Pilots read a drone's heading at dusk from a glowing band across its nose, lit by small cyan lamps on a board about 29 mm behind the middle of the band. The nose, and from 5.5 mm above its lower ledge the cover, leave an opening for it. At its back this is 70 mm wide at the ledge, 81 mm wide from 7 mm above that ledge, and closed by the cover 10.65 mm above it. In the nose it widens forward by 0.6° on every side, so the ledge falls 0.18 mm toward the front. Seen from above, the body's front is a bow that falls back 18 mm over its 44 mm half width, with 12 mm corners; the band must continue this surface. The opening's seat lies 17.2 mm behind the foremost point. It meets dust, damp grass and knocks from handling, and 3,000 are needed a year.

The band has to spread points of light and take knocks at the very front of the aircraft. Diffusing polycarbonate does both, and injection moulding gives the bowed shape in one step.

The wall is 3.15 mm in the middle and grows only a little along the bow, so the glow stays nearly even. In the middle the front lies 0.05 mm under the nose's surface. Toward the ends, and along the cover, which leans back, it stands proud by 0.1 mm at most, too little for grass to catch on. Its top lies at 10.4 mm at the back of the ends, 0.25 mm below the cover, but rises forward with the outline's draft, by 17.15 × tan 0.6° = 0.18 mm in the middle. Only 0.07 mm is left there, which a film of glue under the band can take up, so the cover may press on it. Before the band is made, the outline's top must come down 0.2 mm, to 10.2 mm, while the cover's opening stays as it is; the gap is then at least 0.27 mm.

The outline widens forward by 0.6° a side, to leave the mould, and upward, to drop into its seat, where it is bonded. Each end finishes in a flat at the back. The sprue meets one of these flats, and the ejectors work on the same side, so the visible face carries no mark.

The part in FreeCAD (millimetres):

```python
"""Light bar. Its front looks toward -y: the body's foremost point lies at y = -98, and the back of the lower ledge at z = 0."""

import math
import FreeCAD as App
import Part
from FreeCAD import Vector

HALF_WIDTH, NOSE_Y, NOSE_SAG, NOSE_CORNER = 44, -98, 18, 12
NOSE_SEAM = -69
COVER_SEAM = 5.5
BAR_TOP, BAR_TOP_HALF, BAR_FOOT_HALF, BAR_BACK = 10.4, 40.5, 35, -80.8


def tan(angle):
    return math.tan(math.radians(angle))


def outline(points, radius, y, grow=0):
    """A closed polygon in (x, z) at height y, its corners rounded, then offset outward by grow.
    The points are its right half, from the bottom up."""
    points = list(points) + [(-x, z) for x, z in reversed(points)]
    points = [Vector(x, y, z) for x, z in points]
    arcs = []
    for i, point in enumerate(points):
        before = (points[i - 1] - point).normalize()
        after = (points[(i + 1) % len(points)] - point).normalize()
        inward = (before + after).normalize()
        centre = point + inward * (radius / math.sin(before.getAngle(after) / 2))
        r = radius + grow
        start = centre + Vector(0, 1, 0).cross(before * -1) * r
        end = centre + Vector(0, 1, 0).cross(after) * r
        arcs.append((start, centre - inward * r, end))
    edges = []
    for i, (start, middle, end) in enumerate(arcs):
        edges.append(Part.Arc(start, middle, end).toShape())
        edges.append(Part.LineSegment(end, arcs[(i + 1) % len(arcs)][0]).toShape())
    return Part.Wire(edges)


def nose_plan(half, nose, sag, corner, back):
    """A bowed nose with rounded corners, running straight back to y = back."""
    bow = (half ** 2 + sag ** 2) / (2 * sag)
    bow_centre = Vector(0, nose + bow, 0)
    x = half - corner
    centre = Vector(x, bow_centre.y - math.sqrt((bow - corner) ** 2 - x ** 2), 0)
    outward = (centre - bow_centre).normalize()
    # the right corner, from the bow to the straight side
    a = bow_centre + outward * bow
    b = centre + (outward + Vector(1, 0, 0)).normalize() * corner
    c = Vector(half, centre.y, 0)
    d = Vector(half, back, 0)
    a2, b2, c2, d2 = [Vector(-p.x, p.y, 0) for p in (a, b, c, d)]
    return Part.Face(Part.Wire([
        Part.Arc(a2, Vector(0, nose, 0), a).toShape(),
        Part.Arc(a, b, c).toShape(),
        Part.LineSegment(c, d).toShape(),
        Part.LineSegment(d, d2).toShape(),
        Part.LineSegment(d2, c2).toShape(),
        Part.Arc(c2, b2, a2).toShape(),
    ]))


def bar_seat():
    """The light bar's outline, drawn forward."""
    points = [(BAR_FOOT_HALF, 0), (BAR_TOP_HALF, COVER_SEAM + 1.5), (BAR_TOP_HALF, BAR_TOP)]
    back = outline(points, 1.5, BAR_BACK)
    front = outline(points, 1.5, -100, (BAR_BACK + 100) * tan(0.6))
    return Part.makeLoft([back, front], True, True)


BAR_SUNK, BAR_THICK = 0.05, 3.2


def bar_bow(inset):
    plan = nose_plan(HALF_WIDTH - inset, NOSE_Y + inset, NOSE_SAG - inset / 3, NOSE_CORNER - inset, NOSE_SEAM)
    return plan.translated(Vector(0, 0, -1)).extrude(Vector(0, 0, BAR_TOP + 2))


bar = bar_bow(BAR_SUNK).cut(bar_bow(BAR_THICK))
bar = bar.common(bar_seat())

result = bar
Part.show(result)
```
